We need the beam that ties two opposite legs of a plasma cutting table and carries its bed. Take the middle of its top as datum: x toward the legs, y along the table, z up.
- The legs' inner faces are at x = ±840, and the legs are 160 wide in y. M12 bolts come through them at y = ±60, z = -20 and -60, reach 27 past the face, and are tightened to 45 N m.
- Bed feet stand on top at x = 0 and ±690, each with two M8 holes at ±35 in x. They sit at y = -20 on the front beam, -60 and +20 on the middle one, and +20 on the rear one. One part must serve all three places.
- Worst load, with a 20 mm sheet: 2.3 kN at x = 0 and 0.9 kN at each of ±690.

Slag and dust fall past it. 600 a year.

Bending decides the section: 2.3 kN x 1.68 m / 4 plus 0.9 kN x 0.15 m is 1.1 kN m at the middle. I lay an 80 x 160 slotted profile in 6063-T6 flat, as wide as the legs. Its two 4.5 mm skins alone, less their slots, give about 40 cm³, so the stress is 27 MPa and the sag about 2.4 mm.

The slots lie at y = ±20 and ±60. Every foot position on the three beams falls on one of them, so the bed bolts to slot nuts and the top needs no drilling.

The profile is sawn to 1680. Four of its eight cores are tapped M12 at each end, at the legs' bolt positions. The threads are 34 deep, so a bolt reaching 27 clamps before it bottoms. Both ends are alike. The cores are extruded at 10.2, the tapping size for M12, so they need neither drilling nor a jig.

The model, in build123d:

```python
"""Cross member, drawn standing on one end. The origin is the middle of that end; z runs along the beam, x is up when it is fitted, and y runs across its width.

The brief's datum, the middle of the top, lies here at x = 40, y = 0, z = 840.
"""

from functools import cache
from build123d import *

PX = (1, 0, 0)
PY = (0, 1, 0)
PZ = (0, 0, 1)
NZ = (0, 0, -1)
DOWN = (Align.CENTER, Align.CENTER, Align.MAX)
BOTH = (-1, 1)
TAP_DRILL = {3: 2.5, 4: 3.3, 5: 4.2, 6: 5.0, 8: 6.8, 12: 10.2, 16: 14.0}
PROFILE_W, PROFILE_H, PROFILE_R = 80, 160, 3
SLOTS_NARROW, SLOTS_WIDE = (-20, 20), (-60, -20, 20, 60)
SLOT_W, SLOT_LIP, SLOT_ROOM, SLOT_KNEE, SLOT_FLOOR, SLOT_DEPTH = 8.2, 4.5, 20, 7, 10, 12.2
PROFILE_WALL, HUB_W, CORE_M = 3, 17, 12  # inside of the section
CORES_TAPPED = [(x, y) for x in SLOTS_NARROW for y in (SLOTS_WIDE[0], SLOTS_WIDE[-1])]
FRAME_HALF = 920
CROSS_L = 2 * (FRAME_HALF - PROFILE_W)


def seat(point, normal, along=None):
    """A place whose z points along the normal, and whose x points along."""
    return Location(Plane(origin=point, z_dir=normal, x_dir=along or (PY if abs(normal[0]) > 0.9 else PX)))


def drilled(d, normal, points, depth):
    """Holes that start at the points of a face with that normal."""
    with Locations(*[seat(p, normal) for p in points]):
        Cylinder(d / 2, depth, align=DOWN, mode=Mode.SUBTRACT)


@cache
def profile_section():
    slot = [(SLOT_W / 2, 0), (SLOT_W / 2, -SLOT_LIP), (SLOT_ROOM / 2, -SLOT_LIP), (SLOT_ROOM / 2, -SLOT_KNEE), (SLOT_FLOOR / 2, -SLOT_DEPTH)]
    wall = [(SLOT_ROOM / 2 + PROFILE_WALL, 0), (SLOT_ROOM / 2 + PROFILE_WALL, -SLOT_KNEE - PROFILE_WALL / 2), (SLOT_FLOOR / 2, -SLOT_DEPTH - 1.5 * PROFILE_WALL)]
    mouths = [Location((x, s * PROFILE_H / 2), 90 - 90 * s) for x in SLOTS_NARROW for s in BOTH] + [Location((s * PROFILE_W / 2, y), -90 * s) for y in SLOTS_WIDE for s in BOTH]
    cores = [(x, y) for x in SLOTS_NARROW for y in SLOTS_WIDE]
    with BuildSketch() as rooms:
        Rectangle(PROFILE_W - 2 * SLOT_LIP, PROFILE_H - 2 * SLOT_LIP)
        with Locations(*mouths):
            Polygon(*[(-x, y) for x, y in wall], *wall[::-1], align=None, mode=Mode.SUBTRACT)
        with Locations(*cores):
            RectangleRounded(HUB_W, HUB_W, 1, mode=Mode.SUBTRACT)
        with Locations(*[(0, y) for y in SLOTS_WIDE[1:3]]):
            Rectangle(PROFILE_W / 2, PROFILE_WALL, mode=Mode.SUBTRACT)
    with BuildSketch() as section:
        RectangleRounded(PROFILE_W, PROFILE_H, PROFILE_R)
        add([f for f in rooms.faces() if f.area > 100], mode=Mode.SUBTRACT)
        with Locations(*mouths):
            Polygon(*[(-x, y) for x, y in slot], *slot[::-1], align=None, mode=Mode.SUBTRACT)
        with Locations(*cores):
            Circle(TAP_DRILL[CORE_M] / 2, mode=Mode.SUBTRACT)
    return section.sketch


CROSS_THREAD = 34


@cache
def make_cross_member():
    with BuildPart() as member:
        extrude(profile_section(), CROSS_L)
        drilled(CORE_M, NZ, [(x, y, 0) for x, y in CORES_TAPPED], CROSS_THREAD)
        drilled(CORE_M, PZ, [(x, y, CROSS_L) for x, y in CORES_TAPPED], CROSS_THREAD)
    return member.part


result = make_cross_member()
```
